This chassis half carries an axle and locks to a ridge sector. Each car has two: 200,000 a year, for indoor use. Datum: axle centre, x toward the hinge, z up.

- Axle eyelets: 4 mm barrels, 3.5 long, flanges at y ±26.3.
- Hinge axis: x 89.5, z −19.
- Lock pin: 3 mm, at x 80.2, z 15.8, pushed in by hand from −y. Its groove, 1.2 mm wide and 2.4 mm across the floor, lies at y 9.5. Load 63 N, mostly along x.
- Sector on the pin: 5 mm thick, centred on y 0, dipping through deck level from x 57 to 71.
- Parts below bear on z −4, with 3 mm screws at x 80.3, y ±19.3.
- Cell holder on z 7: pegs at x 46.3, y 0 and ±15.4. The middle one is 1.9 mm and locates; the outer two have 1.4 mm stems and snap under a 6 mm grip.
- Slide switch: x 22.5, holes 19 mm apart.
- A chain runs beyond y 30.
- On the front half, two 1.2 mm leads pass down through the deck near x 24, y ±20.

At the rear it travels hinge first, and must not slip back off a block's edge.

So many features on one piece, 200,000 times a year, point to injection moulding, and ABS is tough enough for a toy. I make it an open tray with 2 mm walls, drafted so that the core leaves downward. Slides form the axle seats and the lock pin's hole.

The pin's 63 N acts 8.8 mm above the deck. Two lugs, each 3.2 mm thick and 11 mm long at the foot, fork round the sector with 0.25 mm to spare on each side. Bending at their feet is 63 × 8.8 / 2 / 64.5 = 4.3 MPa. Behind them a 1.5 mm spring finger clicks into the pin's groove, so the pin needs no separate clip.

Ribs of 1.4 and 2.4 mm under the deck lead the lugs' load to the walls and screw posts. Windows clear the sector and the leads. Under the −y wall, away from the chain, five saw teeth 3.6 mm deep hold on an edge. Their steep faces look away from the hinge.

The part in build123d (millimetres):

```python
"""Frame."""

import math
from build123d import *

PIVOT_X, PIVOT_Z = 89.5, -19  # the hinge axis, from a frame's axle: along its deck and square to it; a chain of 32 links has 1.6 mm of slack
LOCK_R, LUG_LEAN = 36, 15  # a lock pin's circle about the hinge axis; a frame's lug leans so far toward its axle
SIDES = (-1, 1)
DRAFT, SEAT_DRAFT, BLEND = 1, 0.6, 0.5
LEAN, SEAT_LEAN = (math.tan(math.radians(angle)) for angle in (DRAFT, SEAT_DRAFT))
LEAD_IN = 0.3
EYELET_SEAT = 3.96  # a light push fit: an eyelet is captive between its flange and the next hub
SCREW_PILOT = 2.4
BOSS_D = 6
NOSE_X, TAIL_X, FRAME_HALF, DECK_Z, SILL_Z, FRAME_WALL = -13.5, 87, 26.5, 7, -4, 2
UNDER_Z, FLOOR_Z, INNER_HALF = DECK_Z - FRAME_WALL, SILL_Z + FRAME_WALL, FRAME_HALF - FRAME_WALL
CHIN_X, CHIN_Z = -10.5, 1
BUMPER_X, BUMPER_WALL, BUMPER_Z = -12.2, 1.6, 5.5
RAMP_FOOT_X, RAMP_TOP_X, RAMP_SKIN = 9.5, 15.8, 1.2
GUSSET_PITCH, GUSSET_T = 12.5, 1.3
GUSSET = [(-11, FLOOR_Z), (-11, 3), (-9, 0.4), (-6.5, -1.1), (-3, FLOOR_Z)]
AXLE_BOSS_D, AXLE_BOSS_Y, EYELET_FACE_Y, SPOT_FACE_D = 7.5, 22.9, 26.3, 6
BOSS_WINDOW_W, BOSS_WINDOW_Y = 7.8, 18.5  # the core reaches through here, under an axle boss
WINDOW_Y, WINDOW_R = 24.1, 1.5
SIDE_WINDOW = [(6.5, WINDOW_Y), (6.5, 20), (10, 19.5), (15.5, 13), (28, 13), (35.5, 20.5), (35.5, WINDOW_Y)]
DECK_WINDOW = [(56, WINDOW_Y), (56, 12.5), (71.3, 17), (71.3, WINDOW_Y)]
RAMP_WINDOW = [(3.5, 12.5), (7.5, 12.5), (12.5, 5.5)]  # the far half of a window on the centre line
STRUT_WINDOW = [(26, 5), (29.5, 5), (37.5, 13), (40.7, 13)]
SECTOR_WINDOW = [(51.5, 3), (72, 9.3)]
SWITCH_X, SWITCH_HOLES, SWITCH_SEAT, SWITCH_SEAT_Z = 22.5, 19, (11, 28), 6.3  # a slide switch's 19 mm hole pitch
SWITCH_WELL, SWITCH_BOSS_D, SWITCH_BOSS_H, SWITCH_PILOT = (9.4, 14.3), 4.6, 8.6, 1.8
POST_X, POST_Y, POST_TOP_Z, POST_CHAMFER, POST_FLOOR = 80.3, 19.3, 12.7, 1, 2
POST_WELL, POST_WELL_DEPTH, POST_PAD = (9.4, 9.4), 1.6, 1
LUG_X = PIVOT_X - LOCK_R * math.sin(math.radians(LUG_LEAN))
LUG_Z = PIVOT_Z + LOCK_R * math.cos(math.radians(LUG_LEAN))
LUG_R, LUG_FOOT, LUG_T, LUG_Y = 4.4, 11, 3.2, -4.35  # two lugs fork round the sector
LUG_HOLE = 3.06  # a hexagon, across its flats; the load runs toward a corner, and the two flats beside it share it
LATCH_Y, LATCH_W, LATCH_T, LATCH_TOP, LATCH_GAP = 9.5, 4, 1.5, 1.8, 0.1  # a spring finger behind the fork, which a light push on the pin's tip releases
LATCH_CREST = 0.4  # the flat on the finger's ridge, which lies unstrained in the pin's groove
BRACE_W, BRACE_TOE_Y, BRACE_Z, BRACE_CHEEK, BRACE_ROOF_Y, BRACE_ROOF_Z = 9, -14.5, 12.7, 1.4, -8, 10
TAIL_NOTCH = (2.6, 4, 2.8)
CROSS_RIB_X, FRAME_RIB_T, POST_RIB_T = 73.1, 1.4, 2.4  # ribs under the deck lead the lug's load to walls and posts; the parts below bear on those through the posts
CLAW_X, CLAW_PITCH, CLAWS = 22.5, 5, 5  # saw teeth that catch on an edge under the belly; their backs slide over it
CLAW_ROOT, CLAW_H, CLAW_TIP, CLAW_FRONT, CLAW_BACK = 1.8, 5.4, 0.9, 10, 39
DECK_DIMPLES, DECK_DIMPLE_D, DECK_DIMPLE = ((31.6, 11), (31.6, -11), (37.8, -17.8)), 1.6, 0.3
HOLDER_X = 46.3
PEG_HOLE, PEG_PITCH = 2, 15.4
PEG_BOSS_D, PEG_GRIP = 4.6, 6  # bosses under the outer holes make their pegs long enough to spring
LOCK_PIN_D = 3
LOCK_GROOVE_D = 2.4


def both_sides(half):
    """An outline that is symmetric about x, from its far half."""
    return [*half, *((x, -y) for x, y in reversed(half))]


def outline(points, radius=0):
    """A polygon in plan, with its corners rounded."""
    turn = sum(a[0] * b[1] - b[0] * a[1] for a, b in zip(points, [*points[1:], points[0]]))
    with BuildSketch() as shape:
        Polygon(*(points if turn > 0 else points[::-1]), align=None)
        if radius:
            fillet(shape.vertices(), radius)
    return shape.sketch


def blade(side, thick, root, y=0):
    """A side outline (x, z) carried across y: so thick at the height root, and drafted away from there."""
    heights = [z for _, z in side]
    tip = max(heights, key=lambda z: abs(z - root))
    way = math.copysign(1, tip - root)
    start, end = (min(heights) - 1, max(heights) + 1)[:: int(way)]
    half = [thick / 2 - (z - root) * way * LEAN for z in (start, end)]
    with BuildPart() as web:
        with BuildSketch(Plane.XZ.offset(-y)):
            add(outline(side))
        extrude(amount=thick, both=True)
        with BuildSketch(Plane.YZ):
            add(outline([(y - half[0], start), (y + half[0], start), (y + half[1], end), (y - half[1], end)]))
        extrude(amount=max(abs(x) for x, _ in side) + 1, both=True, mode=Mode.INTERSECT)
    return web.part


def drafted(shape, start, end, angle=DRAFT):
    """A plan outline carried from the height start to the height end, narrowing by the draft."""
    way = math.copysign(1, end - start)
    with BuildPart() as prism:
        with BuildSketch(Plane.XY.offset(start)):
            add(shape)
        extrude(amount=abs(end - start), dir=(0, 0, way))
        draft(prism.faces().filter_by(Plane.XY, reverse=True), Plane((0, 0, start), z_dir=(0, 0, way)), angle)
    return prism.part


def post(d, start, end):
    """A round boss, d across at the height start, drafted toward the height end."""
    radii = (d / 2, d / 2 - abs(end - start) * LEAN)
    with BuildPart() as boss:
        with Locations((0, 0, (start + end) / 2)):
            Cone(*(radii if end > start else radii[::-1]), abs(end - start))
    return boss.part


def section(across, kind):
    """A hole's outline: round, or a hexagon so wide across its flats."""
    with BuildSketch() as shape:
        if kind == "round":
            Circle(across / 2)
        else:
            RegularPolygon(across / 2, 6, major_radius=False)
    return shape.sketch


def bore(d, mouth, end, land=None, kind="round", lead_in=LEAD_IN, angle=SEAT_DRAFT):
    """A hole from the height mouth to the height end, with a lead-in. With a land, only that much at its end is straight."""
    way = math.copysign(1, end - mouth)
    neck = mouth if land is None else end - way * land
    wide = d + 2 * abs(neck - mouth) * math.tan(math.radians(angle))
    radii = (wide / 2 + lead_in * (1 if kind == "round" else 1.4), d / 2 - 0.1)
    with BuildPart() as hole:
        if neck != mouth:
            add(drafted(section(wide, kind), mouth, neck, angle))
        if neck != end:
            extrude(Pos(0, 0, neck) * section(d, kind), amount=abs(end - neck), dir=(0, 0, way))
        depth = radii[0] - radii[1]
        with Locations((0, 0, mouth + way * depth / 2)):
            Cone(*(radii if way > 0 else radii[::-1]), depth)
    return hole.part


def pilot(d, mouth, end):
    """A drafted hole for a tapping screw, d across half-way down."""
    return bore(d - abs(end - mouth) * SEAT_LEAN, mouth, end, land=0)


def frame_underside():
    # The room under ramp and deck
    end = TAIL_X - FRAME_WALL
    with BuildPart() as room:
        add(blade([(RAMP_FOOT_X + RAMP_SKIN, SILL_Z), (end, SILL_Z), (end - (UNDER_Z - SILL_Z) * LEAN, UNDER_Z), (RAMP_TOP_X + RAMP_SKIN, UNDER_Z)], 2 * INNER_HALF + 0.2, SILL_Z))
        fillet(room.edges() - room.edges().group_by(Axis.Z)[0], BLEND)
    return room.part


def frame_openings():
    """What is opened from below: windows under the axle bosses, and the hollow of the lug's brace."""
    rooms = []
    for side in SIDES:
        near, far = side * BOSS_WINDOW_Y, side * (INNER_HALF + 0.1)
        rooms.append(drafted(outline([(-BOSS_WINDOW_W / 2, near), (BOSS_WINDOW_W / 2, near), (BOSS_WINDOW_W / 2, far), (-BOSS_WINDOW_W / 2, far)]), SILL_Z, 0))
    back, toe = LUG_Y - LUG_T / 2 - 0.1, BRACE_TOE_Y + BRACE_CHEEK
    side_view = [(back, UNDER_Z), (back - 0.1, BRACE_ROOF_Z), (BRACE_ROOF_Y, BRACE_ROOF_Z), (BRACE_ROOF_Y - 0.1, BRACE_Z), (toe + 0.2, BRACE_Z), (toe, UNDER_Z)]
    rooms.append(Pos(LUG_X, 0, 0) * Rot(0, 0, 90) * blade(side_view, BRACE_W - 2 * BRACE_CHEEK, UNDER_Z))
    return rooms


def frame_chin():
    with BuildPart() as chin:
        with BuildSketch(Plane.XZ):
            add(outline([(CHIN_X, SILL_Z), (2 * NOSE_X - CHIN_X, 2 * CHIN_Z - SILL_Z), (3 * NOSE_X - 2 * CHIN_X, SILL_Z)]))
        extrude(amount=2 * FRAME_HALF, both=True)
    return chin.part


def frame_lug():
    """The fork that carries a lock pin on both sides of the sector, braced under the pin's head."""
    with BuildPart() as lug:
        with BuildSketch(Plane.XZ):
            with Locations((LUG_X, LUG_Z)):
                Circle(LUG_R)
            add(outline([(LUG_X - LUG_FOOT / 2, DECK_Z), (LUG_X + LUG_FOOT / 2, DECK_Z), (LUG_X + LUG_R, LUG_Z), (LUG_X - LUG_R, LUG_Z)]))
        extrude(amount=2 * LUG_FOOT, both=True)
        add(blade([(0, DECK_Z), (TAIL_X, DECK_Z), (TAIL_X, LUG_Z + 2 * LUG_R), (0, LUG_Z + 2 * LUG_R)], LUG_T, DECK_Z, LUG_Y), mode=Mode.INTERSECT)
        mirror(about=Plane.XZ)
        with Locations(Pos(LUG_X, 0, 0) * Rot(0, 0, 90)):
            add(blade([(LUG_Y, DECK_Z), (LUG_Y, BRACE_Z), (LUG_Y - LUG_T / 2, BRACE_Z), (BRACE_TOE_Y, DECK_Z)], BRACE_W, DECK_Z))
    return lug.part


def frame_rib(start, end, thick=FRAME_RIB_T):
    return blade([(start, UNDER_Z), (start, SILL_Z), (end, SILL_Z), (end, UNDER_Z)], thick, UNDER_Z)


def lug_hole():
    """Along z, from the face under the pin's head through both lugs."""
    return Rot(0, 0, 30 + LUG_LEAN) * bore(LUG_HOLE, LUG_Y - LUG_T / 2, LUG_T / 2 - LUG_Y, kind="hexagon")


def frame_latch():
    """The finger that keeps a lock pin in: its ridge has a ramp to each side, and clicks into the pin's groove."""
    face, crest = -LOCK_PIN_D / 2 - LATCH_GAP, -LOCK_GROOVE_D / 2
    plan = both_sides([(face - LATCH_T, LATCH_W / 2), (face, LATCH_W / 2), (face, LATCH_CREST / 2 + crest - face), (crest, LATCH_CREST / 2)])
    with BuildSketch() as foot:
        add(outline(plan))
        offset(amount=(LUG_Z - DECK_Z) * SEAT_LEAN, kind=Kind.INTERSECTION)
    return Pos(LUG_X, LATCH_Y, 0) * drafted(foot.sketch, DECK_Z, LUG_Z + LATCH_TOP, SEAT_DRAFT)


def frame_claws():
    """A row of saw teeth on a low strip, under the wall that has no chain beside it."""
    front, back = (math.tan(math.radians(angle)) for angle in (CLAW_FRONT, CLAW_BACK))
    side_view = []
    for k in range(CLAWS):
        x = CLAW_X + k * CLAW_PITCH
        ahead, behind = (CLAW_H - (0 if k == end else CLAW_ROOT) for end in (0, CLAWS - 1))
        side_view += [(x - CLAW_TIP / 2 - ahead * front, ahead), (x - CLAW_TIP / 2, 0), (x + CLAW_TIP / 2, 0), (x + CLAW_TIP / 2 + behind * back, behind)]
    return blade([(x, SILL_Z - CLAW_H + z) for x, z in side_view], FRAME_WALL - 0.1, SILL_Z, -(FRAME_HALF + INNER_HALF + 0.1) / 2)


with BuildPart() as frame:
    add(drafted(outline(both_sides([(NOSE_X, FRAME_HALF), (TAIL_X, FRAME_HALF)])), SILL_Z, DECK_Z))
    fillet(frame.edges() - frame.edges().group_by(Axis.Z)[0], BLEND)
    add(frame_underside(), mode=Mode.SUBTRACT)
    # The open nose: bumper, floor and ramp between the side walls
    back = BUMPER_X + BUMPER_WALL
    nose = [(NOSE_X - 1, DECK_Z), (NOSE_X - 1, SILL_Z), (BUMPER_X - 0.2, SILL_Z), (BUMPER_X, BUMPER_Z), (back, BUMPER_Z), (back + 0.15, FLOOR_Z + 2), (back + 1.4, FLOOR_Z), (RAMP_FOOT_X, FLOOR_Z), (RAMP_TOP_X, DECK_Z)]
    add(blade(nose, 2 * INNER_HALF, DECK_Z), mode=Mode.SUBTRACT)
    for k in (-1, 0, 1):
        add(blade(GUSSET, GUSSET_T, FLOOR_Z, k * GUSSET_PITCH))
    add(frame_chin(), mode=Mode.SUBTRACT)
    # Windows
    for window in (SIDE_WINDOW, DECK_WINDOW):
        for side in SIDES:
            add(drafted(outline([(x, side * y) for x, y in window], WINDOW_R), DECK_Z, SILL_Z - 1), mode=Mode.SUBTRACT)
    for window in (RAMP_WINDOW, STRUT_WINDOW, SECTOR_WINDOW):
        add(drafted(outline(both_sides(window), WINDOW_R), DECK_Z, SILL_Z - 1), mode=Mode.SUBTRACT)
    # Switch seat
    with BuildSketch(Plane.XY.offset(DECK_Z)):
        with Locations((SWITCH_X, 0)):
            Rectangle(*SWITCH_SEAT)
    extrude(amount=SWITCH_SEAT_Z - DECK_Z, mode=Mode.SUBTRACT)
    with BuildSketch(Plane.XY.offset(DECK_Z)):
        with Locations((SWITCH_X, 0)):
            Rectangle(*SWITCH_WELL)
    extrude(amount=-FRAME_WALL, mode=Mode.SUBTRACT)
    with Locations((SWITCH_X, 0, 0)), GridLocations(0, SWITCH_HOLES, 1, 2):
        add(post(SWITCH_BOSS_D, UNDER_Z, UNDER_Z - SWITCH_BOSS_H))
        add(pilot(SWITCH_PILOT, SWITCH_SEAT_Z, UNDER_Z - SWITCH_BOSS_H), mode=Mode.SUBTRACT)
    # Screw posts, each in a shallow well
    with Locations((POST_X, 0, 0)), GridLocations(0, 2 * POST_Y, 1, 2):
        with Locations((0, 0, UNDER_Z - POST_PAD / 2)):
            Box(POST_WELL[0] + 2 * POST_PAD, POST_WELL[1] + 2 * POST_PAD, POST_PAD)
        with Locations((0, 0, DECK_Z)):
            Box(*POST_WELL, 2 * POST_WELL_DEPTH, mode=Mode.SUBTRACT)
        add(post(BOSS_D + 0.2, DECK_Z - POST_WELL_DEPTH, POST_TOP_Z))
        add(post(BOSS_D + 0.2, UNDER_Z - POST_PAD, SILL_Z))
    chamfer(frame.edges().group_by(Axis.Z)[-1], POST_CHAMFER)
    # A cross rib, and four ribs from it to the tail wall: two beside the middle, two through the posts
    with Locations(Pos(CROSS_RIB_X, 0, 0) * Rot(0, 0, 90)):
        add(frame_rib(-INNER_HALF - 0.5, INNER_HALF + 0.5))
    for y, thick in ((LUG_Y, FRAME_RIB_T), (POST_Y, POST_RIB_T)):
        with Locations((0, y, 0), (0, -y, 0)):
            add(frame_rib(CROSS_RIB_X, TAIL_X - FRAME_WALL / 2, thick))
    with Locations((POST_X, 0, 0)), GridLocations(0, 2 * POST_Y, 1, 2):
        add(pilot(SCREW_PILOT, SILL_Z, POST_TOP_Z - POST_FLOOR), mode=Mode.SUBTRACT)
    # Lock fork with its hollow brace, and the pin's latch
    add(frame_lug())
    add(frame_latch())
    # The nick in the tail, dimples in the deck, and peg holes for the cell holder
    with Locations((TAIL_X, 0, DECK_Z)):
        Box(2 * TAIL_NOTCH[0], TAIL_NOTCH[1], 2 * TAIL_NOTCH[2], mode=Mode.SUBTRACT)
    with Locations(*DECK_DIMPLES):
        add(post(DECK_DIMPLE_D, DECK_Z, DECK_Z - DECK_DIMPLE), mode=Mode.SUBTRACT)
    with Locations((HOLDER_X, 0, 0)):
        with GridLocations(0, 2 * PEG_PITCH, 1, 2):
            add(post(PEG_BOSS_D, UNDER_Z, DECK_Z - PEG_GRIP))
        with GridLocations(0, PEG_PITCH, 1, 3):
            add(bore(PEG_HOLE, DECK_Z, DECK_Z - PEG_GRIP), mode=Mode.SUBTRACT)
    for room in frame_openings():
        add(room, mode=Mode.SUBTRACT)
    with Locations(Pos(LUG_X, 0, LUG_Z) * Rot(-90, 0, 0)):
        add(lug_hole(), mode=Mode.SUBTRACT)
    # Axle bosses, spot-faced for the eyelets
    for side in SIDES:
        with Locations(Rot(-90 * side, 0, 0)):
            with Locations((0, 0, AXLE_BOSS_Y)):
                Cylinder(AXLE_BOSS_D / 2, INNER_HALF + 0.5 - AXLE_BOSS_Y, align=(Align.CENTER, Align.CENTER, Align.MIN))
            with Locations((0, 0, EYELET_FACE_Y)):
                Cylinder(SPOT_FACE_D / 2, 1, align=(Align.CENTER, Align.CENTER, Align.MIN), mode=Mode.SUBTRACT)
            add(bore(EYELET_SEAT, EYELET_FACE_Y, AXLE_BOSS_Y), mode=Mode.SUBTRACT)
    add(frame_claws())

result = frame.part
```
